A weight cell is hung into the load chain of a balancer, and above and below it the chain's last link has to be joined to a threaded stud. Taking the axis of the link's bolt as datum, the chain is of 5 mm wire, 17 mm wide, and hangs on a bolt with a 6 mm shoulder 20 mm long and an M5 nut; the stud lies in line with the pull, with an M12 thread 14 mm long whose 16 mm shoulder seats 34 mm from the datum. The pull is up to 800 N, the chain twists and jerks in use, and the stud must never unscrew; the yearly need is 80, for indoor work.

One end is round and threaded, the other a fork, so the coupling is turned from 26 mm C45 bar, tapped, and then milled. It is zinc-plated.

The fork's slot is 6 mm wide for the 5 mm wire and runs 8.5 mm past the bolt's axis: 3 mm of bolt, 5 mm of wire and 0.5 mm to spare. Flats 21 mm apart leave two ears of 7.5 mm. They stand 1 mm wider than the bolt's shoulder, so the nut seats on the ear and not on the shoulder. Beyond the bolt hole 3.45 mm of steel remains; shearing out of both ears, 800 N makes about 8 MPa.

The M12 thread is 17 mm deep, more than the stud's 14, so the stud's shoulder seats before its tip. Against unscrewing, a 3 mm hole crosses coupling and stud 8 mm below that seat and takes a spring pin, which holds by shape where a locknut could work loose. The stud is drilled through the coupling's hole only once it is screwed home, as its thread would not bring a ready hole into line.

The part in CadQuery (millimetres):

```python
"""Chain coupling."""

import cadquery as cq

BOTH = (-1, 1)

CLEVIS_D, CLEVIS_END, CLEVIS_SLOT, CLEVIS_DEPTH, CLEVIS_FLATS, CLEVIS_FLAT_LENGTH = 26, 6.5, 6, 15, 21, 34
COUPLING_TOP = 34
STUD_PIN_Z = -8
BOLT_HOLE_D, PIN_HOLE_D = 6.1, 3
TAP_D, TAP_DEPTH, CORE_D, CORE_DEPTH = 12, 17, 10.2, 23  # M12, with its depth to the drill's tip

coupling = (
    cq.Workplane("XY", origin=(0, 0, -CLEVIS_END))
    .circle(CLEVIS_D / 2)
    .extrude(COUPLING_TOP + CLEVIS_END)
    .faces("<Z or >Z")
    .edges()
    .chamfer(1)
)

# The slot for a chain link, and the flats for its bolt
end = cq.Workplane("XY", origin=(0, 0, -CLEVIS_END))
slot = end.box(2 * CLEVIS_D, CLEVIS_SLOT, 2 * CLEVIS_DEPTH)
flats = end.pushPoints([(0, s * (CLEVIS_FLATS / 2 + 5)) for s in BOTH]).box(2 * CLEVIS_D, 10, 2 * CLEVIS_FLAT_LENGTH)
coupling = coupling.cut(slot).cut(flats)

# The tapped hole for the stud, with its drill point
core_end = CORE_DEPTH - 0.6 * CORE_D / 2
stud_hole = (
    cq.Workplane("XZ", origin=(0, 0, COUPLING_TOP))
    .polyline([
        (0, 0),
        (TAP_D / 2, 0),
        (TAP_D / 2, -TAP_DEPTH),
        (CORE_D / 2, -TAP_DEPTH),
        (CORE_D / 2, -core_end),
        (0, -CORE_DEPTH),
    ])
    .close()
    .revolve(360, (0, 0, 0), (0, 1, 0))
)

# The cross holes for the chain bolt and the stud's pin
bolt_hole = cq.Workplane("XZ").circle(BOLT_HOLE_D / 2).extrude(CLEVIS_D, both=True)
pin_hole = (
    cq.Workplane("YZ", origin=(0, 0, COUPLING_TOP + STUD_PIN_Z))
    .circle(PIN_HOLE_D / 2)
    .extrude(CLEVIS_D, both=True)
)

result = coupling.cut(stud_hole).cut(bolt_hole).cut(pin_hole)
```
